Two undriven wheels carry the tail of a floor toy; at 200,000 toys a year that makes 400,000.

- Each turns on a fixed, nickel-plated 2 mm steel pin, 9.5 mm above the floor.
- Along the pin it has 3.0 mm between a plastic boss and the pin's head.
- The well that it turns in is 4 mm wide and 22 mm long.
- Top speed is 0.4 m/s, about 400 rpm. The greatest load is 4 N on one wheel.
- It must roll easily and last the toy's life with no more than a touch of grease. It gives no drive, so grip is not needed, and it should not mark floors.

Since grip is not wanted, a separate tyre would be a cost without a use. The whole wheel is one acetal moulding, which slides well on steel and serves as its own bearing.

The pin's height sets the diameter at 19 mm. A width of 2.8 mm at the hub leaves 0.2 mm of end play. The bore is 2.15 mm, loose enough to spin freely on the 2 mm pin; between its 0.25 mm lead-ins 2.3 mm of it bears, and 4 N over 2 x 2.3 mm is only 0.9 MPa.

From the hub the section thins to 1.8 mm at the rim, which saves material and keeps the rim off the sides of the well. The rim's edges are rounded by 0.8 mm, so it rolls on a narrow crown and does not scratch. Both faces are alike: the tool parts at the middle of the rim, and the assembler can fit the wheel either way round.

CAD program (FreeCAD, mm):

```python
"""Rear wheel."""

import FreeCAD as App
import Part
from FreeCAD import Vector

REAR_D = 19
REAR_W = 2.8
RUN_D = 2.15


def revolved(profile):
    """A solid turned about Z from a closed profile of (r, z) points."""
    points = [Vector(r, 0, z) for r, z in profile]
    face = Part.Face(Part.makePolygon(points + points[:1]))
    return face.revolve(Vector(0, 0, 0), Vector(0, 0, 1), 360)


def bore(low, high, d):
    """A shaft's bore with a lead-in at both ends."""
    lead = 0.25
    r = d / 2
    return revolved([(0, low), (r + lead, low), (r, low + lead), (r, high - lead), (r + lead, high), (0, high)])


wheel = revolved([(0, -REAR_W / 2), (3, -REAR_W / 2), (REAR_D / 2, -0.9), (REAR_D / 2, 0.9), (3, REAR_W / 2), (0, REAR_W / 2)])
rim = [e for e in wheel.Edges if isinstance(e.Curve, Part.Circle) and abs(e.Curve.Radius - REAR_D / 2) < 1e-4]
wheel = wheel.makeFillet(0.8, rim)
wheel = wheel.cut(bore(-REAR_W / 2, REAR_W / 2, RUN_D))

result = wheel
Part.show(result)
```
